A toothed belt in a rover's drive is tightened by a roller that can be shifted along a slot. Please design the piece that holds this roller at the right distance from its plate.

From the plate's face, the belt's middle plane is 44.08 mm away. The roller's fixed axle is 24 long, centred on the belt, and ends in a flat face of 19 diameter with an M8 thread. The plate is 5052 aluminium, 3.42 thick. Its slot is 9 wide and 31 long, and an M8 screw comes through it from behind, tightened to about 15 kN.

At peak drive the belt presses on the roller with about 320 N, along the slot. A radius of 30 mm round the screw is free. The bay is closed and dry. Two go into each rover, so 80 a year.

The length follows from the belt: 44.08 − 12 = 32.08 mm. What remains to choose is the foot, because it stands across a slot and bears only on the two sides of it.

At 24 mm diameter, with 0.3 mm chamfers, about 225 mm² of the end face touches the plate. The screw's 15 kN then presses with 67 MPa. A spacer of only 19 mm, like the axle's end, would halve that area and double the pressure on the soft plate. The wider foot also resists the tilt from 320 N acting 44 mm out.

A 9 mm bore clears the M8 screw. It is turned from 6061 bar, with both ends square to the bore so that the roller runs true to its belt. The dry bay asks for no coating.

CAD program (CadQuery, mm):

```python
"""Long spacer."""

import cadquery as cq

WEB = 3.42
CLEAR = {3: 3.4, 4: 4.5, 5: 5.5, 6: 6.6, 8: 9}
BUSH_CHAMFER = 0.3
AXLE_X = 200
HALF_W = 178
HOUSING_SPAN = (-17, 61)
PULLEY_L = 52
BELT_OFFSET = 12.5
PULLEY_MID = HOUSING_SPAN[0] - PULLEY_L / 2
PLATE_Y = 100
BELTS = {"Short": dict(teeth=70, axle=-AXLE_X, idler=-116, plane=-1, seat=19), "Long": dict(teeth=98, axle=AXLE_X, idler=20, plane=1, seat=24)}  # both rollers stand near the gearbox, where the plate is stiff
ROLLER_AXLE_L = 24


def bush(bore, d, length):
    return (
        cq.Workplane("XY")
        .circle(d / 2)
        .circle(bore / 2)
        .extrude(length)
        .edges("%CIRCLE")
        .chamfer(BUSH_CHAMFER)
    )


BELT_MID = HALF_W + PULLEY_MID


def roller_spacer(name):
    """Bore, diameter and length of the spacer that brings a roller into its belt's plane."""
    return CLEAR[8], BELTS[name]["seat"], BELT_MID + BELTS[name]["plane"] * BELT_OFFSET - ROLLER_AXLE_L / 2 - PLATE_Y - WEB


def make_long_spacer():
    return bush(*roller_spacer("Long"))


result = make_long_spacer()
```
